Dealers reach a robot's main board through an opening of 176 × 84 mm in its white plastic shell, a cylinder of 259 mm outer radius, and this part closes it. Four M3 inserts lie flush in the shell, 102 mm of arc to each side of the opening's centre and 42 mm above and below it. It is wiped with disinfectant and sometimes kicked; 1,000 are made a year.

Lying on a cylinder, the cover can be a sheet rolled to that radius. I cut it by laser from 1 mm DC01 steel, which rolls easily, and so save a mould. White powder coating matches the shell and stands up to wiping.

It measures 220 mm along the arc by 100 high. That overlaps the opening by about 20 mm at the sides, where the inserts are, and by 8 mm above and below. The screw holes, 3.4 mm, are 8 mm from the edges.

The curve stiffens the thin sheet against a kick, and it stands only 1 mm proud of the shell. Corners of 5 mm leave nothing sharp to catch a cloth. At about 170 g it is easily held in one hand while the screws go in.

CAD program (build123d, mm):

```python
"""Service cover."""

from math import degrees, radians, tan
from build123d import *

ADD = Mode.ADD
CUT = Mode.SUBTRACT
CLEAR = {3: 3.4, 4: 4.5, 5: 5.5, 6: 6.6}


def four(x, y):
    return [(x, y), (-x, y), (-x, -y), (x, -y)]


BODY_R = 259
BUMPER_R = 265
HATCH_W, HATCH_H, HATCH_T, HATCH_Z, HATCH_EDGE = 220, 100, 1, 175, 8
HATCH_SCREWS = [(degrees(u / BODY_R), HATCH_Z + v) for u, v in four(HATCH_W / 2 - HATCH_EDGE, HATCH_H / 2 - HATCH_EDGE)]
CENTRE = [(0, 0)]


def outline(points, rounds=()):
    """A polygon; rounds: (corner's index, radius)."""
    with BuildSketch() as sketch:
        turn = sum(a[0] * b[1] - a[1] * b[0] for a, b in zip(points, [*points[1:], points[0]]))
        Polygon(*(points if turn > 0 else points[::-1]), align=None)
        for k, r in rounds:
            fillet(sketch.vertices().sort_by_distance((*points[k], 0))[0], r)
    return sketch.sketch


def rod(d, z0, z1, mode=ADD, at=CENTRE, on=Plane.XY, draft=0):
    """A round boss or hole, d across at z0; draft narrows it toward z1."""
    h, way = abs(z1 - z0), on.z_dir * (1 if z1 > z0 else -1)
    starts = [Plane(on.from_local_coords((x, y, z0)), x_dir=on.x_dir, z_dir=way) for x, y in at]
    add([Solid.make_cone(d / 2, d / 2 - h * tan(radians(draft)), h, p) if draft else Solid.make_cylinder(d / 2, h, p) for p in starts], mode=mode)


def turned(points, mode=ADD, rounds=(), at=CENTRE, arc=(0, 360)):
    """A profile of (radius, height), revolved about the upright through each place."""
    for x, y in at:
        face = (Pos(x, y) * Rot(0, 0, arc[0]) * (Plane.XZ * outline(points, rounds))).face()
        revolve(face, Axis((x, y, 0), (0, 0, 1)), arc[1] - arc[0], mode=mode)


half = degrees(HATCH_W / 2 / BODY_R)
with BuildPart() as part:
    turned([(BODY_R, -HATCH_H / 2), (BODY_R + HATCH_T, -HATCH_H / 2), (BODY_R + HATCH_T, HATCH_H / 2), (BODY_R, HATCH_H / 2)], arc=(270 - half, 270 + half))
    fillet(part.edges().group_by(SortBy.LENGTH)[0], 5)
    for angle, z in HATCH_SCREWS:
        rod(CLEAR[3], BODY_R - 1, BUMPER_R, CUT, [(0, z - HATCH_Z)], Plane.XZ.rotated((0, 0, angle)))

result = part.part
```
